A roller carriage swivels on this pin beneath a van's door. The carriage is a steel fork that turns with the pin; the arm between its plates carries two PTFE-lined bushes of 8 mm bore.

Heights run down from the fork's upper face. The upper plate spans 0 to 3 mm, with an 8.2 mm hole. The lower plate spans 20.8 to 23.8 mm, with a 6 mm hole that opens at 90° to 8.4 mm at its underside. The bushes' lands are centred about 8 and 16 mm down.

The pin goes in from above once the arm is in place and must then stay fast in both plates, without closing the 17.8 mm between them. Running play in the bushes is 0.05 mm. Nothing may project under the lower plate. At worst the carriage tips with 17.5 N m. Road water; 30,000 a year.

Fixing the pin must not pinch the fork, so the shank ends in a shoulder that stands on the lower plate. Only a 6 mm tail goes through, and it is riveted flush into the countersink. The shoulder takes the riveting force and the 17.8 mm gap survives.

At the top, a 13 mm flat head, 2.5 mm high, rests on the plate. Under it the neck is knurled from 8.3 mm and pressed into the 8.2 mm hole, so the pin turns with the fork and not in it. The shank is 7.95 mm, which gives the running play and lets it pass the bushes before the neck bites.

The tipping moment becomes 17,500 / 20.8 = 840 N at each plate, about 6.5 mm from the nearest bush land: 840 × 6.5 / 49 = 110 MPa. Soft C10C heading steel bears that and rivets well. The pin is cold headed, ground on shank and shoulder, then zinc plated.

The part in CadQuery (millimetres):

```python
"""Pivot pin."""

import cadquery as cq

ARM_T = 7
SHEET_T = 3
TAIL_D = 6  # riveted tail
SINK = 1.2  # the pivot pin is riveted flush into a countersink, clear of the track
DIE_R = 0.2
PIVOT_D = 8
BUSH_D = 10
PIVOT_PLAY = 0.05
END_PLAY = 0.3
NECK_D = 8.3
SPACER_H = 7
RIM_H = 1.5
HEAD_D, HEAD_H, HEAD_R = 13, 2.5, 0.6
FLANGE_T = (BUSH_D - PIVOT_D) / 2
FORK_GAP = RIM_H + ARM_T + SPACER_H + 2 * FLANGE_T + END_PLAY


def pivot_pin():
    """Fast in both plates; its shoulder stands on the lower one, so that riveting leaves the end play."""
    r, neck, shoulder = (PIVOT_D - PIVOT_PLAY) / 2, NECK_D / 2, -SHEET_T - FORK_GAP
    end = shoulder - SHEET_T

    head = (
        cq.Workplane("XY")
        .circle(HEAD_D / 2)
        .extrude(HEAD_H)
        .faces(">Z").edges().fillet(HEAD_R)
        .faces("<Z").edges().fillet(DIE_R)
    )
    collar = cq.Workplane("XY").circle(neck).extrude(-SHEET_T)
    shank = (
        cq.Workplane("XY", origin=(0, 0, shoulder))
        .circle(r)
        .extrude(FORK_GAP)
        .faces("<Z").edges().fillet(DIE_R)
    )
    tail = (
        cq.Workplane("XZ")
        .polyline([
            (0, end),
            (TAIL_D / 2 + SINK, end),
            (TAIL_D / 2, end + SINK),
            (TAIL_D / 2, shoulder),
            (0, shoulder),
        ])
        .close()
        .revolve(360, (0, 0, 0), (0, 1, 0))
    )
    return head.union(collar).union(shank).union(tail)


result = pivot_pin()
```
